A safety scanner at the front left corner of a driverless truck, as seen by someone who faces its nose, needs a roof against boots and falling goods, able to bear 800 N on its outermost edge; 150 a year. It is fixed to a vertical steel skirt whose corner has a 100 mm outer radius, with a straight flank behind it and a nose facet swept back 22°. From the centre of that radius, x to the right and y to the rear, three M5 levelling screws under the roof lie at (-104, -77), (-53, -128) and (-120, -145) with heads 177 mm above the floor, and must be reached from above with a straight key; the scanner looks out below 120 mm, and the roof must stay behind the bumper's face at x -187 and y -211.

A boot on the edge decides the thickness. The roof's rounded corner reaches 108 mm out from the skirt, so 800 N makes 86 N·m on a curved weld about 119 mm long. In 5 mm mild steel that is 175 MPa without counting the wings. At 4 mm it would be 272 MPa, beyond yield.

The blank is laser-cut with an inner arc that fits the skirt's corner. Its underside lies 201 mm up, clear of the screw heads. At each end a wing bends down 18° and runs along the skirt, which widens the cover against goods that fall at a slant and stiffens the edge. The wings end near 178 mm, just above the screw heads and well above the scanner's view, so they stop nothing that comes in level from the side.

Three 11 mm holes let the key through. One of them falls on a bend and would be pulled out of round there, so all three are drilled after bending, in a jig.

CAD program (build123d, mm):

```python
"""Guard left."""

import math
from build123d import *

SIDES = (-1, 1)


def sin(angle):
    return math.sin(math.radians(angle))


def cos(angle):
    return math.cos(math.radians(angle))


def tan(angle):
    return math.tan(math.radians(angle))


def polar(radius, angle):
    return radius * cos(angle), radius * sin(angle)


CLEARANCE = 70
BODY_X = 438
SKIRT_Y = -205
CREASE_X = 240
FACET = 22
CORNER_R = 100
CORNER_Y = SKIRT_Y + (BODY_X - CREASE_X) * tan(FACET)
CORNER_CENTRE = (BODY_X - CORNER_R, CORNER_Y + CORNER_R * tan((90 - FACET) / 2))
CHEEK_Z = 225
GUARD_Z, GUARD_T, GUARD_DROOP, GUARD_OUT, GUARD_WING = 201, 5, 18, (497, -228), 72
GUARD_HOLE = 11                    # over each levelling screw, for a straight key
FENDER_T = 5
SCANNER_AT = (432, -176)
SCANNER_POST = (90, 5, 40, 97)                                 # width, thickness, set-back, height
LEVEL_SCREWS = [(-36, 22), (36, 22), (0, -37)]
FORK_SCANNER_AT = (482, 990)
FORK_SCANNER_TILT = 5                                          # of another scanner, at the truck's rear; this guard doesn't use it


def on(place, points, height=0, under=False):
    """Places at points of a face, looking out of it or, if under, the other way."""
    return [place * Pos(*p, height) * Rot(180 * under, 0, 0) for p in points]


def past_bend(plane, a, b, t, r, angle):
    """Where a sheet goes on after a bend at its edge a to b. It lies on the plane, to the right of that edge; a positive angle folds up."""
    start = plane.from_local_coords(a)
    edge = Location(Plane(start, x_dir=plane.from_local_coords(b) - start, z_dir=plane.z_dir))
    lift = t + r if angle > 0 else -r
    return Plane(edge * Pos(0, 0, lift) * Rot(angle, 0, 0) * Pos(0, 0, -lift))


HERE = Location()
FORK_POST = Pos(*FORK_SCANNER_AT, CHEEK_Z + FENDER_T) * Rot(0, 0, 180) * Pos(0, SCANNER_POST[2]) * Rot(FORK_SCANNER_TILT, 0, 0) * Pos(0, -SCANNER_POST[2])
POSTS = [Pos(s * SCANNER_AT[0], SCANNER_AT[1], CLEARANCE) * Rot(0, 0, s * 45) for s in SIDES] + [FORK_POST]
GUARDS = [Pos(s * CORNER_CENTRE[0], CORNER_CENTRE[1], GUARD_Z) for s in SIDES]


def outline(points, mode=Mode.ADD):
    """Adds a polygon to the open sketch; a third number rounds that corner."""
    with BuildSketch(mode=Mode.PRIVATE) as shape:
        turning = sum(a[0] * b[1] - a[1] * b[0] for a, b in zip(points, [*points[1:], points[0]]))
        Polygon(*[p[:2] for p in points][::1 if turning > 0 else -1], align=None)
        for x, y, radius in (p for p in points if len(p) > 2):
            fillet(shape.vertices().sort_by_distance((x, y))[0], radius)
    add(shape.sketch, mode=mode)


def turned(profile, place=HERE, mode=Mode.ADD):
    """Revolves (diameter, z) points about the z axis of a place; a third number rounds that corner."""
    with BuildSketch(Plane.XZ, mode=Mode.PRIVATE) as section:
        outline([(p[0] / 2, *p[1:]) for p in profile])
    add(place * revolve(section.sketch, Axis.Z, mode=Mode.PRIVATE), mode=mode)


def cut(profile, places, own):
    """Cuts a round feature at places of the truck, in a piece that stands at own."""
    with BuildPart(mode=Mode.PRIVATE) as tool:
        turned(profile)
    with Locations(*[own.inverse() * p for p in places]):
        add(tool.part, mode=Mode.SUBTRACT)


def drilled(places, diameter, depth, own=HERE):
    cut([(0, 1), (diameter, 1), (diameter, -depth), (0, -depth)], places, own)


def bend(plane, a, b, t, r, angle):
    """Adds a bend at the edge a to b of a sheet, and gives the plane on which the next flange is drawn."""
    start, way = plane.from_local_coords(a), plane.from_local_coords(b) - plane.from_local_coords(a)
    with BuildSketch(Plane(start, x_dir=way, z_dir=way.cross(plane.z_dir)), mode=Mode.PRIVATE) as edge:
        Rectangle(way.length, t, align=Align.MIN)
    revolve(edge.sketch, Axis(start + plane.z_dir * (t + r if angle > 0 else -r), way * (1 if angle > 0 else -1)), abs(angle))
    return past_bend(plane, a, b, t, r, angle)


def flange(plane, t, points):
    with BuildSketch(plane, mode=Mode.PRIVATE) as face:
        outline(points)
    extrude(face.sketch, t, dir=plane.z_dir)


def make_guard_right(holes=True):
    """Roof over a corner scanner, with two drooping wings; drawn about the centre of the skirt's corner, with z = 0 at the roof's underside, 201 mm above the floor."""
    out_x, out_y = GUARD_OUT[0] - CORNER_CENTRE[0], GUARD_OUT[1] - CORNER_CENTRE[1]
    front, front_out = polar(CORNER_R, FACET - 90), (-out_y * tan(FACET), out_y)
    with BuildPart() as guard:
        with BuildSketch():
            outline([(0, 0), front_out, (out_x, out_y, 60), (out_x, 0)])
            Circle(CORNER_R, mode=Mode.SUBTRACT)
        extrude(amount=GUARD_T)
        wide = math.dist(front, front_out)
        flange(bend(Plane.XY, front_out, front, GUARD_T, 8, -GUARD_DROOP), GUARD_T, [(0, 0), (wide, 0), (wide, GUARD_WING), (wide - 24, GUARD_WING)])
        wide = out_x - CORNER_R
        flange(bend(Plane.XY, (CORNER_R, 0), (out_x, 0), GUARD_T, 8, -GUARD_DROOP), GUARD_T, [(0, 0), (wide, 0), (24, GUARD_WING), (0, GUARD_WING)])
        if holes:
            drilled(on(POSTS[1], LEVEL_SCREWS, GUARD_Z + GUARD_T - CLEARANCE), GUARD_HOLE, 2 * GUARD_T, GUARDS[1])
    return guard.part


holes = True

with BuildPart() as guard:
    mirror(make_guard_right(holes), Plane.YZ)

result = guard.part
```
